A robot's face has a lit mouth that should read as a friendly smile from 3 m away. Design the piece that glows.

Heights are above the head's nodding axis, depths ahead of it:
- A lamp shines forward through a 5 mm hole at height 44.5 mm.
- The piece rests on a flat floor at depth 78 mm and fills a pocket in the face, which will be cut to suit it with 0.2 mm of room for glue.
- The pad for that pocket is 44 mm wide and spans heights 36.5 to 55.5 mm. Leave at least 2 mm of it as a wall.
- On the middle line the face's surface lies at depth 81 mm at height 36 mm, and 87 mm at height 49 mm.
- Red when lit, wiped with a damp cloth, and nothing for small fingers to pull at.
- 60 a year.

Cloudy red resin lets light through and prints in fine layers, so the piece comes out as one solid lens without a mould. That suits 60 a year.

The outline is a crescent 38 mm wide. Its corners stand at height 52 mm, while the middle runs from 39.5 to 48.5 mm, so the ends turn up and it reads as a smile. The pad keeps nearly 3 mm of wall round it. At the ends the crescent is cut off 1.2 mm high, since a true point would chip.

The back is flat and sits on the pocket's floor, over the lamp holes. The front repeats the curve of the face and stands only 0.6 mm proud: enough to show an edge, too little to grip.

Between the two the lens is about 5.7 to 9.5 mm thick. This depth is too small to spread the light of a single lamp to the corners: in clear resin, light that came in through the flat back leans at most 42° from straight ahead, so it gets about 2.5 + 9.5 × tan 42° = 11 mm from the middle, and the corners stand at 19 mm. The mouth would light up as a patch and not as a smile.

So the face's designer is asked for two more lamps, behind 5 mm holes 11 mm to each side of the middle at height 46.8 mm. Until the face has them, the mouth lights up as a patch. The crescent covers both holes. The lens is about 8.7 mm thick at its ends, so light can get at most 8.7 × tan 42° = 7.8 mm sideways from a hole's edge. The top of each corner lies 8 mm further out and 5.2 mm higher than the hole's middle, which is √(8² + 5.2²) − 2.5 = 7.0 mm from its edge, so it is within reach. But most of the light goes straighter than that. So the resin is cloudy as well as red, to scatter the light sideways, fill the corners and blend the three lamps into one glow. How cloudy is settled on printed samples, lit and seen from 3 m: too clear shows three spots and dark corners, too cloudy dims the smile.

CAD program (FreeCAD, mm):

```python
"""Mouth lens."""

import math
import FreeCAD as App
import Part
from FreeCAD import Vector

SIDES = (1, -1)


def between(rows, count, sizes=3):
    """Rows at even steps on curves that pass through the given ones and never overshoot them."""
    steps = [math.hypot(b[0] - a[0], max(abs(v - u) for u, v in zip(a[1:1 + sizes], b[1:1 + sizes]))) for a, b in zip(rows, rows[1:])]
    rates = [[(v - u) / h for u, v in zip(a, b)] for a, b, h in zip(rows, rows[1:], steps)]
    slopes = [rates[0], *([2 * p * q / (p + q) if p * q > 0 else 0 for p, q in zip(a, b)] for a, b in zip(rates, rates[1:])), rates[-1]]
    out = []
    for i in range(count):
        s, k = i * sum(steps) / (count - 1), 0
        while k < len(steps) - 1 and s > steps[k]:
            s, k = s - steps[k], k + 1
        t, h = s / steps[k], steps[k]
        out.append([(1 + 2 * t) * (1 - t) ** 2 * a + t * (1 - t) ** 2 * h * p + t * t * (3 - 2 * t) * b + t * t * (t - 1) * h * q
                    for a, b, p, q in zip(rows[k], rows[k + 1], slopes[k], slopes[k + 1])])
    return out


def along(rows, at):
    """The row at a first value of `at`, straight between its neighbours."""
    k = min(max(sum(r[0] <= at for r in rows), 1), len(rows) - 1)
    t = min(max((at - rows[k - 1][0]) / (rows[k][0] - rows[k - 1][0]), 0), 1)
    return [u + (v - u) * t for u, v in zip(rows[k - 1], rows[k])]


def running(lengths):
    """Running totals, from 0."""
    out = [0.0]
    for length in lengths:
        out.append(out[-1] + length)
    return out


def oval(half, front, back, full, count=5, crowd=1.0):
    """Points round a section, from the middle of its back. full: 2 an ellipse, 3 a rounded box. crowd over 1 packs them toward x = 0."""
    def quarter(depth):
        fine = [(half * math.sin(t) ** (2 / full), depth * max(math.cos(t), 0) ** (2 / full)) for t in (k * math.pi / 400 for k in range(201))]
        run = running(math.dist(a, b) for a, b in zip(fine, fine[1:]))
        table = [(s, *p) for s, p in zip(run, fine)]
        return [along(table, run[-1] * (f + (crowd - 1) * f * f) / crowd)[1:] for f in (k / count for k in range(count + 1))]
    side = quarter(back)[:-1] + [(x, -y) for x, y in quarter(front)[::-1]]
    return side + [(-x, y) for x, y in side[-2:0:-1]]


def lofted(grid):
    """A smooth solid through the closed sections of a net."""
    count = len(grid[0])
    gaps = [sum((ring[(j + 1) % count] - ring[j]).Length for ring in grid) / len(grid) for j in range(count)]
    marks = running(gaps)
    wires = []
    for ring in grid:
        curve = Part.BSplineCurve()
        curve.interpolate(Points=ring, PeriodicFlag=True, Parameters=marks)
        wires.append(Part.Wire([curve.toShape()]))
    return Part.makeLoft(wires, True, False, False, 8)


def through_y(edges, y0, y1):
    """A closed outline in x and z, run along y. Two points give a line, more a spline."""
    curves = []
    for e in edges:
        points = [Vector(x, y0, z) for x, z in e]
        if len(points) == 2:
            curve = Part.LineSegment(*points)
        else:
            curve = Part.BSplineCurve()
            curve.interpolate(points)
        curves.append(curve.toShape())
    return Part.Face(Part.Wire(curves)).extrude(Vector(0, y1 - y0, 0))


def bump(u):
    return math.exp(-u * u)


HEAD_ROWS = [(-26, 37.5, 37.5, 37.5, 2), (-18, 41.9, 41.9, 41.9, 2), (-9, 44.6, 44.6, 44.6, 2), (0, 45.5, 45.5, 45.5, 2), (8, 44.8, 44.8, 44.8, 2), (14, 47, 49, 47, 2),
             (18, 54, 59, 53, 2), (24, 63, 70, 60, 2.1), (36, 75, 81, 72, 2.2), (49, 83, 87, 81, 2.25), (75, 89, 91, 90, 2.3), (100, 92, 92, 94, 2.3),
             (126, 95, 93, 92, 2.25), (152, 96, 92, 82, 2.15), (175, 88, 86, 66, 2), (196, 74, 74, 48, 2)]
NOSE_ROWS = [(54, 0, 11), (59, 1, 11), (63, 8, 11), (68, 12, 10.5), (76, 10, 8.5), (88, 6, 6.5), (104, 2.5, 6), (118, 0, 7)]  # z, height, half width
EYE_X = 41
EYE_Z = 94
SOCKET_DEPTH = 2.5


def head_form():
    def relief(x, z):
        _, high, wide = along(NOSE_ROWS, z)
        socket = SOCKET_DEPTH * bump((((abs(x) - EYE_X) / 21) ** 2 + ((z - EYE_Z - 3) / 31) ** 2))
        return high * bump(abs(x / wide) ** 1.4) - socket
    net = [[Vector(x, y - relief(x, z) * (y < 0), z) for x, y in oval(w, f, b, n, 14, 4)] for z, w, f, b, n in between(HEAD_ROWS, 52)]
    return lofted(net)


MOUTH_Y, MOUTH_Z, MOUTH_HALF = -78, 44.5, 19


def mouth_prism():
    ends = [(s * MOUTH_HALF, MOUTH_Z + 7.5) for s in SIDES]
    tips = [(x, z - 1.2) for x, z in ends]
    return through_y([[ends[0], (0, MOUTH_Z + 4), ends[1]], [ends[1], tips[1]], [tips[1], (0, MOUTH_Z - 5), tips[0]], [tips[0], ends[0]]], -120, MOUTH_Y)


# Printed in cloudy red resin. Its back covers three lamp holes, 5 across: at x = 0, z = 44.5, and at x = -11 and 11, z = 46.8
lens = mouth_prism().common(head_form().translated(Vector(0, -0.6, 0)))

result = lens
Part.show(result)
```
